This frame holds the cleaning cloth of a window robot, floats 1 mm up and down, and closes the vacuum room (2.4 kPa) against the cloth's back.

Heights z are from the glass, the rest from the robot's centre.
- Chassis tray passing through: 151 x 183 mm, R8 at z 12, 1° of draft, with a 1 mm fillet where it meets the deck. Deck underside: z 12.
- Guide bores 7.2 mm at x ±80, y ±108, z 20 to 28. Springs of 9.5 mm press down from z 20. Thread-forming screws 2.9 x 8 with 9.5 mm collars stop the fall on the guides' tops.
- A lip seal sits on top, its foot 2.2 to 5.2 mm outside the tray; its lip leans out to 12.9 mm, where it meets the deck.
- Cloth: 238 mm square with a 145 x 175 mm opening, its corners cut away to a 20 mm radius about (±113, ±113). Cloth back: z 4; the cloth drags with 12 N. Fastening strips 2 mm thick lie 105 to 118.5 from the centre.
- Sensor sleeves 16.8 mm at x, y ±108.5.
- 8 mm driver access at (±110, ±70) and (0, ±110).
- Chassis skirt down to z 9.5, 117 to 118.5 out; outer guards at 122.

30,000 a year.

Sealing and floating decide the shape. It is one ABS moulding from a two-plate mould: a 2 mm plate, 241 mm square, at z 6 to 8, with a rim up to z 9.5 outside the skirt.

A closed land, 206 x 208 mm and 7 wide, reaches down to z 3.6 and so presses 0.4 mm into the cloth. It lies inside the fastening strips, so no air leaks in through them. It is grooved from above to keep its walls near 2 mm. Ribs at 12 mm pitch back the cloth inside it.

The opening clears the tray by 0.6 mm a side. The four posts have about 0.5 mm a side in their bores, so unequal shrinkage can't jam them; they touch before the tray does, and so take the cloth's drag. They end at z 29, 1 mm above the guides, which sets the fall. The inner rim ends at z 11, 1 mm under the deck, which sets the rise.

Holes of 18 mm clear the sleeves. The guides are short, so cocking must be tried.

CAD program (CadQuery, mm):

```python
"""Pad carrier."""

import math
import cadquery as cq

WALL = 2.0
DRAFT = 0.6  # degrees
RIB = 1.2
ROOT_R = WALL / 4
BOSS_D = 6.0
PILOT_D = 2.3
SIDES = (1, -1)  # both ways along an axis
CORNERS = ((1, 1), (-1, 1), (-1, -1), (1, -1))


def fourfold(x, y):
    return [(sx * x, sy * y) for sx, sy in CORNERS]


CORNER_CENTRE = 106.5  # the outer square's corners are struck about this point
TOWER_Y = 110.0
TOWERS = [*fourfold(TOWER_Y, 70), (0, TOWER_Y), (0, -TOWER_Y)]  # the cover's screws
DECK_Z0 = 12.0
TRAY_L, TRAY_W, TRAY_R = 151.0, 183.0, 8.0  # the roof of the vacuum room
CARRIER_HALF, CARRIER_Z0, CARRIER_Z1, CARRIER_RIM_Z = 120.5, 6.0, 8.0, 9.5
CARRIER_DOWN, CARRIER_UP, CARRIER_PLAY = 1.0, 1.0, 0.5
GUIDES = fourfold(80, 108)
GUIDE_TOP_Z = 28.0
SLEEVE_ROOM = 1.2
DRIVER_D = 8.0  # the way to the cover's screws
PAD_T = 4.0
LAND_L, LAND_W, LAND_R, LAND_T, LAND_PRESS = 206.0, 208.0, 30.0, 7.0, 0.4  # the closed land that seals on the pad's back
PAD_RIB_PITCH = 12.0
SENSOR_AT = 108.5
SLEEVE_D = 16.8


def level(z0, z1):
    """The workplane at height z0 that looks toward z1."""
    return cq.Workplane(cq.Plane((0, 0, z0), (1, 0, 0), (0, 0, 1 if z1 > z0 else -1)))


def slab(length, width, radius, z0, z1, draft=0.0):
    """A rounded block of that size at z0, narrowing toward z1."""
    outline = cq.Sketch().rect(length, width).vertices().fillet(radius)
    return level(z0, z1).placeSketch(outline).extrude(abs(z1 - z0), taper=draft)


def square(half, z0, z1, draft=0.0):
    """The robot's rounded square."""
    return slab(2 * half, 2 * half, half - CORNER_CENTRE, z0, z1, draft)


def posts(points, d, z0, z1, draft=0.0):
    """Round posts of diameter d at z0, narrowing toward z1."""
    return level(z0, z1).pushPoints(points).circle(d / 2).extrude(abs(z1 - z0), taper=draft)


SENSORS = fourfold(SENSOR_AT, SENSOR_AT)


def round_tray(grow, z0, z1, draft=0.0):
    """The tray's outline, grown on every side."""
    return slab(TRAY_L + 2 * grow, TRAY_W + 2 * grow, TRAY_R + grow, z0, z1, draft)


def at_floor(edge):
    return abs(edge.Center().z - CARRIER_Z1) < 0.01


post_top, land_z = GUIDE_TOP_Z + CARRIER_DOWN, PAD_T - LAND_PRESS
land = lambda inset: (LAND_L - 2 * inset, LAND_W - 2 * inset, LAND_R - inset)
ribs = [PAD_RIB_PITCH * k for k in range(-6, 7)]
ridge = slab(*land(0), CARRIER_Z0, land_z, 3).cut(slab(*land(LAND_T), land_z, CARRIER_Z0, 3))
groove = slab(*land(WALL), CARRIER_Z1, land_z + WALL, 3).cut(
    slab(*land(LAND_T - WALL), land_z + WALL, CARRIER_Z1, 3)
)

carrier = (
    square(CARRIER_HALF, CARRIER_Z0, CARRIER_RIM_Z, 1)
    .cut(square(CARRIER_HALF - 1.5, CARRIER_Z1, CARRIER_RIM_Z))
    .edges()
    .filter(at_floor)
    .fillet(0.5)
)

# At the ends the land lies outside the lip seal's line, so the vacuum presses it on to the pad; ribs back the cloth inside it
x0, x1, y0, y1 = TRAY_L / 2 + 2, LAND_L / 2 - LAND_T + 1, TRAY_W / 2 + 2, LAND_W / 2 - LAND_T + 1
x_ribs = (
    level(CARRIER_Z0, PAD_T)
    .pushPoints([(side * (x0 + x1) / 2, y) for side in SIDES for y in ribs])
    .rect(x1 - x0, RIB + 0.2)
    .extrude(CARRIER_Z0 - PAD_T)
)
y_ribs = (
    level(CARRIER_Z0, PAD_T)
    .pushPoints([(x, side * (y0 + y1) / 2) for side in SIDES for x in ribs])
    .rect(RIB + 0.2, y1 - y0)
    .extrude(CARRIER_Z0 - PAD_T)
)
carrier = carrier.union(x_ribs).union(y_ribs).union(ridge).cut(groove)

tray_top = DECK_Z0 - CARRIER_UP
carrier = (
    carrier.union(round_tray(CARRIER_PLAY + 1.5, CARRIER_Z1, tray_top))
    .cut(
        slab(
            TRAY_L + 2 * CARRIER_PLAY + 0.2,
            TRAY_W + 2 * CARRIER_PLAY + 0.2,
            TRAY_R + CARRIER_PLAY,
            tray_top,
            CARRIER_Z0,
            1,
        )
    )
    .cut(round_tray(CARRIER_PLAY + 0.6, tray_top, tray_top - 0.7, 45))  # a lead-in, which clears the tray's root
)

# Screw bosses, BOSS_D across at the top, with a rounded root and a pilot hole
boss_root_d = BOSS_D + 2 * (post_top - CARRIER_Z1) * math.tan(math.radians(DRAFT))
carrier = (
    carrier.union(posts(GUIDES, boss_root_d, CARRIER_Z1, post_top, DRAFT))
    .edges("%CIRCLE")
    .filter(lambda e: at_floor(e) and e.radius() < BOSS_D)
    .fillet(ROOT_R)
    .cut(posts(GUIDES, PILOT_D, post_top, post_top - 9.5, DRAFT))
    .cut(posts(GUIDES, PILOT_D + 0.6, post_top, post_top - 0.4, 45))  # a chamfer of 0.3 at the mouth
)

carrier = (
    carrier.cut(posts(GUIDES, 3.2, CARRIER_Z0, post_top - 11, 1))
    .cut(posts(SENSORS, SLEEVE_D + SLEEVE_ROOM, CARRIER_Z0, CARRIER_RIM_Z))
    .cut(posts(TOWERS, DRIVER_D, CARRIER_Z0, CARRIER_Z1))
)

result = carrier
```
